Between the two side plates of a demolition cutter's frame, 93 mm apart, a valve block of about 15 kg, 202 mm long and 84 mm wide, needs something to stand on. From the block's centre, its M8 threads are at (-22, -30), (22, -30) and (0, 30) mm, and screw plugs with 18 and 22 mm collars stand 3 mm out of its underside at (-81, 0) and (62, 0). Cross bars limit the length to 265 mm, the hubs of the closing jaws rise to 20.6 mm below the block's underside, 132 mm to either side of its centre, and the whole tool is shaken hard at every cut; one is fitted per tool, 100 a year.

The valve block is light for a frame of this size, so shock and fit decide the part. At ten times its weight the block pulls with 1.5 kN, which three M8 screws and a plate welded along both sides carry easily. The welds must run along the underside: on top the block leaves only 4.5 mm to each side plate, and a 6 mm bead would hold it off its seat. Underneath, such a bead still clears the jaws by 3 mm.

It is a rectangle of 12.7 mm S355, 236 mm long, cut from plate. At its ends it clears the closing jaws by 9 mm. The 8 mm screw heads beneath reach 20.7 mm below the block, but they lie within 29 mm of the middle, where the jaws stay far lower. The long edges are milled to 93 mm, so the floor also helps to space the side plates during welding.

Three 9 mm holes pass the screws from below. Two 28 mm holes clear the plugs, so the block lies flat on its face and not on their collars. They leave 3 mm or more round each collar, and both are the same size, which saves a second diameter.

The model, in CadQuery:

```python
"""Frame floor."""

import cadquery as cq

M8_CLEAR = 9
PLATE_13 = 12.7

FRAME_GAP = 46.5
FLOOR_L = 236
FLOOR_HOLE = 28
VALVE_L = 202
VALVE_SCREWS = [(-22, -30), (22, -30), (0, 30)]  # a straight driver reaches them between the open jaws
PILOT_X, SIDE_PORT_X = VALVE_L / 2 - 20, VALVE_L / 2 - 39

floor = (
    cq.Workplane("XY")
    .box(FLOOR_L, 2 * FRAME_GAP, PLATE_13, centered=(True, True, False))
    .faces(">Z")
    .workplane(origin=(0, 0, 0))
    .pushPoints(VALVE_SCREWS)
    .hole(M8_CLEAR)
    .pushPoints([(-PILOT_X, 0), (SIDE_PORT_X, 0)])  # room for the plugs under the valve
    .hole(FLOOR_HOLE)
)

result = floor
```
